- Keeps room light out of a sample chamber when its lid is shut. The instrument reads light weakened to 1/1000, so no straight gap may remain.
- Datum: the centre of the chamber's flat rim, 127.4 x 262 mm.
- The opening within the rim reaches 56 mm to each side and 123.3 mm to front and rear.
- The lid has a rib 0.8 to 1.9 mm thick, on a rounded rectangle of 118 x 254 mm with corners of radius 8 mm. When shut, it stops 2 mm above the rim.
- Two round bosses, 8.4 mm in diameter, rise from the rim's front corners, 60 mm to each side and 132 mm forward.
- Only two magnet pairs at the front, 3.5 N each, draw the lid home. The seal must yield to them.
- The lid is opened many times a day. Drops of water and ethanol may fall on the seal.
- 3,000 a year.

The rib should sink into something soft, so that light meets a step instead of a gap. A ring of black foam 3 mm thick does this: the rib stops 2 mm above the rim and presses 1 mm deep. Two magnet pairs give only 7 N in all, hence soft, open-celled foam.

The band is 7 mm wide. That leaves at least 1.8 mm of foam on each side of the rib for play in the hinge, and is ample for a steel-rule die, which wants webs of 3 mm or more. Outside it measures 126.4 x 261 mm, 0.5 mm within the rim's edge. Inside it measures 112.4 x 247 mm, so no foam hangs over the opening.

The outer corners have a radius of 13.5 mm and pass beside the two bosses; nearly square corners would run into them. All four are alike, so the ring fits either way round. An adhesive back holds it without screws or a groove.

The part in FreeCAD (millimetres):

```python
"""Lid seal."""

import FreeCAD as App
import Part
from FreeCAD import Vector

FLANGE_W = 127.4
RIM_L = 262
FOAM = 3


def oblong(w, h, r):
    block = Part.makeBox(w, h, FOAM, Vector(-w / 2, -h / 2, 0))
    uprights = [e for e in block.Edges if abs(e.CenterOfMass.z - FOAM / 2) < 0.01]
    return block.makeFillet(r, uprights)


SEAL_OUTER, SEAL_INNER = oblong(FLANGE_W - 1, RIM_L - 1, 13.5), oblong(FLANGE_W - 15, RIM_L - 15, 5)

result = SEAL_OUTER.cut(SEAL_INNER)
Part.show(result)
```
